This shaft takes a child's winding into a toy's mainspring and hands the spring's torque to a pawl. Distances run backward from the inside of the motor's front cover.

- 0 to 3 mm: a fixed spigot, 5.2 mm across, on which the front end turns.
- 0.2 to 10.2 mm: the spring, whose inner coil needs a 6 mm radius. Its end is an open hook of 1.2 mm inner radius with a 1 mm tail. It must catch by itself in winding, and slip off if turned backward past run down.
- 10.4 to 11.8 mm: a plate with an 8.8 mm hole.
- 12 to 20.5 mm: the pawl, with a square hole narrowing from 5.93 to 5.75 mm.
- 20.6 to 24.3 mm: bearings of 5.85 mm.
- 24.7 to 30.3 mm: a clutch with a 3.92 mm square hole, pressed on.
- From 30.5 mm: the knob's 3.6 mm bore.
- Torque: 0.4 N m at the clutch. 50,000 a year.

Two squares, two journals and a stepped hub on one axis would take many cuts from bar. Die-cast in zinc, they come out together, and 50,000 a year pays for the die.

The sections shrink toward the back, so the pieces behind the hub slide on from one end and the casting draws from its die. For this the 4 mm square has 0.3 mm corner radii, which make it 5.41 mm across its corners. Sharp ones, 5.66 mm across, would stand 0.02 mm proud of the journal's 5.61 mm rear end and drag in the die. The square's draft is only 0.25°, which leaves 3.95 mm at its rear end for the clutch's 3.92 mm hole to grip; the journals' 0.6° would leave 3.88 mm, and the clutch would sit loose there. The weakest section in torsion is the square's rear end: 400/(0.208 × 3.95³) = 31 MPa, which zinc bears easily.

The hub is a snail. Most of it is round, at 6 mm radius, but on one side a ramp sinks to a pocket that ends at a rounded lip. In winding, the lip picks up the spring's hook within the first turn. Turned backward, the ramp lifts the hook out instead of bending it open.

A bore 5.4 mm across enters the hub from the front. That gives the spigot its bearing and also avoids a thick lump, which would cast with pores. The 3.4 mm rear journal centres the knob, and its end is chamfered.

The model, in CadQuery:

```python
"""Arbor. Its hub is a snail: the step picks up the spring's hook at the first turn of the knob, and the ramp lifts the hook off if it is turned back past run down.
Z points forward, and the inside of the motor's front cover lies at Z = 4.6."""

from math import cos, radians, sin, tan
import cadquery as cq

DRAFT, FINE_DRAFT, CAST_DRAFT = 1, 0.6, 1.5
WALL = 1.5
LEAD_IN = 0.3
END_PLAY = 0.2
CLUTCH_Z = (-25.7, -20.1)
KNOB_PIN_D = 3.4
KNOB_PIN_L = 6
PARTITION_Z = (-7.2, -5.8)
MAIN_Z = (-17.4, -12.9)
MAIN_WEB = 1.4
ARBOR_D = 5.7
ARBOR_SQUARE = 4
SQUARE_R, SQUARE_DRAFT = 0.3, 0.25  # the corners stay within the journal's end, and the clutch still grips the narrow end
HUB_R = 6
HUB_BORE = 5.4
HUB_RAMP = 125
STRIP_T = 0.3
STRIP_W = 10
HOOK_R = 1.35
TAIL_L = 1


def lean(depth, taper=DRAFT):
    """How far a drafted wall moves over its depth."""
    return abs(depth) * tan(radians(taper))


def polar(radius, angle, about=(0, 0)):
    return about[0] + radius * cos(radians(angle)), about[1] + radius * sin(radians(angle))


PAWL_Z = MAIN_Z[0] + MAIN_WEB + 0.1
STRIP_Z = PARTITION_Z[1] + END_PLAY
COVER_Z = STRIP_Z + STRIP_W + END_PLAY
HUB_Z = (PARTITION_Z[1] + 0.1, COVER_Z - 0.1)
HUB_L = HUB_Z[1] - HUB_Z[0]


def level(z):
    return cq.Workplane("XY", origin=(0, 0, z))


def sector(radius, start, end, about=(0, 0)):
    """A drafted sector of the hub, from one angle to another."""
    cone = cq.Solid.makeCone(radius, radius - lean(HUB_L, FINE_DRAFT), HUB_L, angleDegrees=end - start)
    return (
        cq.Workplane(obj=cone)
        .rotate((0, 0, 0), (0, 0, 1), start)
        .translate((about[0], about[1], HUB_Z[0]))
    )


lip_r = HOOK_R - STRIP_T / 2 - 0.02
lip_x = HUB_R - lip_r
floor = (lip_x - TAIL_L - END_PLAY, lip_r)

# The ramp is an arc that leaves the rim at a tangent and ends at the floor of the step
ramp_start = polar(HUB_R, HUB_RAMP)
dx, dy = ramp_start[0] - floor[0], ramp_start[1] - floor[1]
ux, uy = polar(1, HUB_RAMP)
ramp_r = (dx**2 + dy**2) / (2 * (dx * ux + dy * uy))
ramp_centre = polar(HUB_R - ramp_r, HUB_RAMP)

# The floor of the step, run 1 mm into the hub
step = (
    cq.Workplane("YZ", origin=(floor[0] - 1, 0, 0))
    .polyline([
        (0, HUB_Z[0]),
        (lip_r, HUB_Z[0]),
        (lip_r - lean(HUB_L, FINE_DRAFT), HUB_Z[1]),
        (0, HUB_Z[1]),
    ])
    .close()
    .extrude(lip_x - floor[0] + 1)
)
snail = (
    sector(HUB_R, HUB_RAMP, 360)
    .union(sector(ramp_r, HUB_RAMP - 180, HUB_RAMP, ramp_centre))
    .union(step)
    .union(sector(lip_r, 0, 90, (lip_x, 0)))
)

bore = level(HUB_Z[1]).circle(HUB_BORE / 2).extrude(HUB_Z[0] + WALL - HUB_Z[1], taper=CAST_DRAFT)
lead_in = level(HUB_Z[1]).circle(HUB_BORE / 2 + LEAD_IN).extrude(-2 * LEAD_IN, taper=45)

pawl_square = ARBOR_D + 2 * lean(HUB_Z[0] - PAWL_Z, FINE_DRAFT)
clutch_square = cq.Sketch().rect(ARBOR_SQUARE, ARBOR_SQUARE).vertices().fillet(SQUARE_R).reset()

arbor = (
    snail
    .cut(bore)
    .cut(lead_in)
    .union(level(HUB_Z[0]).rect(pawl_square, pawl_square).extrude(PAWL_Z - HUB_Z[0], taper=FINE_DRAFT))
    .union(level(PAWL_Z).circle(ARBOR_D / 2).extrude(CLUTCH_Z[1] - PAWL_Z, taper=FINE_DRAFT))
    .union(level(CLUTCH_Z[1]).placeSketch(clutch_square).extrude(CLUTCH_Z[0] - CLUTCH_Z[1], taper=SQUARE_DRAFT))
    .union(level(CLUTCH_Z[0]).circle(KNOB_PIN_D / 2).extrude(-KNOB_PIN_L, taper=FINE_DRAFT))
    .faces("<Z").edges().chamfer(2 * LEAD_IN)
)

result = arbor
```
